Five cable bundles, 2.8 to 7 mm thick, come down to the plugs of a control board in an instrument's cabinet, and this part has to hold them with cable ties so that their weight doesn't hang on the plugs. It stands on the aluminium floor, which has two M4 threads 170 mm apart; from the point midway between them the board's rear edge is 46 mm in front and its top 11 mm up, while two flow controllers, with cable sockets on their 122 mm high tops, begin 37 mm behind. A steel bar on the floor starts 92.5 mm to the left and a gutter crosses 176 mm up; the air is dry, nothing moves, and 40 a year are wanted.

The cables arrive from above and behind, so the ties belong high up. I bend a laser-cut strip of 2 mm aluminium 5052 to a hat 16 mm wide, 148 mm long and 130 mm high. Its top stands 8 mm above the flow controllers, whose cables come straight across.

A lip 132 mm long slopes down from the top at 60° toward the board. Cables tied along it leave pointing at their plugs, and its edge ends 23 mm behind the board, so the plugs can be reached from above. Sixteen slots of 3 × 6 mm at 8 mm pitch leave webs of 5 mm. A tie goes round one or more webs, so each bundle can be held near its plugs.

The feet reach 92 mm from the middle, just short of the steel bar, with a 4.5 mm hole for each M4 screw. The finished piece is tumbled, as a sharp slot would cut into ties and cables.

CAD program (FreeCAD, mm):

```python
"""Lacing bar. Stands behind the control board and takes the weight of the cables off its plugs."""

import math

import FreeCAD as App
import Part
from FreeCAD import Vector

CLEAR = {1.6: 1.8, 3: 3.4, 4: 4.5, 5: 5.5, 8: 9, 10: 11}
LACING_SIZE = (148, 16, 130)
LACING_T = 2
LACING_FOOT = 18
LIP_SIZE, LIP_OUT, LIP_ANGLE, TIE_SLOT, TIE_PITCH, TIE_SLOTS, TIE_DOWN = (132, 22), 12, 60, (3, 6), 8, 16, 14
XZ = App.Placement(Vector(0, 0, 0), App.Rotation(Vector(1, 0, 0), 90))
YZ = App.Placement(Vector(0, 0, 0), App.Rotation(Vector(1, 1, 1), 120))

LACING_LIP = App.Placement(Vector(0, -LIP_OUT, LACING_SIZE[2]), App.Rotation(Vector(1, 0, 0), LIP_ANGLE))
LACING_HOLES = [Vector(side * (LACING_SIZE[0] / 2 + LACING_FOOT - 7), 0, 0) for side in (1, -1)]


def rounded(corners):
    """The face inside a closed outline, given as (point, radius) for each corner."""
    bends = []
    for k, (point, radius) in enumerate(corners):
        if not radius:
            bends.append((point, None, point))
            continue
        before = (corners[k - 1][0] - point).normalize()
        after = (corners[(k + 1) % len(corners)][0] - point).normalize()
        angle = before.getAngle(after) / 2
        reach = radius / math.tan(angle)
        middle = point + (before + after).normalize() * (radius / math.sin(angle) - radius)
        bends.append((point + before * reach, middle, point + after * reach))
    edges = []
    for k, (start, middle, end) in enumerate(bends):
        edges.append(Part.LineSegment(bends[k - 1][2], start).toShape())
        if middle is not None:
            edges.append(Part.Arc(start, middle, end).toShape())
    return Part.Face(Part.Wire(edges))


def folded(points, thickness, plane, radius=None):
    """The section of a bent sheet: the points run along one face, the metal lies to their left. The usual inside radius is one thickness."""
    points, radius = [Vector(x, y, 0) for x, y in points], radius or thickness
    ways = [(b - a).normalize() for a, b in zip(points, points[1:])]
    lefts = [Vector(-way.y, way.x, 0) for way in (ways[0], *ways, ways[-1])]
    back = [point + (a + b) * (thickness / (1 + a.dot(b))) for point, a, b in zip(points, lefts, lefts[1:])]
    face_radii, back_radii = [0], [0]
    for before, after in zip(ways, ways[1:]):
        outside, inside = (face_radii, back_radii) if before.cross(after).z > 0 else (back_radii, face_radii)
        outside.append(radius + thickness)
        inside.append(radius)
    face_radii.append(0)
    back_radii.append(0)
    section = rounded([*zip(points, face_radii), *reversed(list(zip(back, back_radii)))])
    section.Placement = plane
    return section


(length, width, height), tip = LACING_SIZE, LACING_LIP.multVec(Vector(0, -LIP_SIZE[1], 0))
half = [(length / 2 - LACING_T, height - LACING_T), (length / 2 - LACING_T, 0), (length / 2 + LACING_FOOT, 0)]

section = folded([*[(-x, z) for x, z in reversed(half)], *half], LACING_T, XZ)
bar = section.translated(Vector(0, -width / 2, 0)).extrude(Vector(0, width, 0))
corners = [e for e in bar.Edges
           if abs(e.CenterOfMass.x) > length / 2 + LACING_FOOT - 1 and e.BoundBox.ZLength > LACING_T / 2]
bar = bar.makeFillet(3, corners)
for place in LACING_HOLES:
    bar = bar.cut(Part.makeCylinder(CLEAR[4] / 2, LACING_T, place))

section = folded([(0, height), (-LIP_OUT, height), (tip.y, tip.z)], LACING_T, YZ)
lip = section.translated(Vector(-LIP_SIZE[0] / 2, 0, 0)).extrude(Vector(LIP_SIZE[0], 0, 0))
bar = bar.fuse(lip).removeSplitter()

x, y = TIE_SLOT[0] / 2, TIE_SLOT[1] / 2
slot = rounded([(Vector(-x, -y, 0), 1), (Vector(x, -y, 0), 1), (Vector(x, y, 0), 1), (Vector(-x, y, 0), 1)])
slot = slot.extrude(Vector(0, 0, -LACING_T))
slots = Part.makeCompound([slot.translated(Vector((k - (TIE_SLOTS - 1) / 2) * TIE_PITCH, -TIE_DOWN, 0))
                           for k in range(TIE_SLOTS)])
slots.Placement = LACING_LIP

result = bar.cut(slots)
Part.show(result)
```
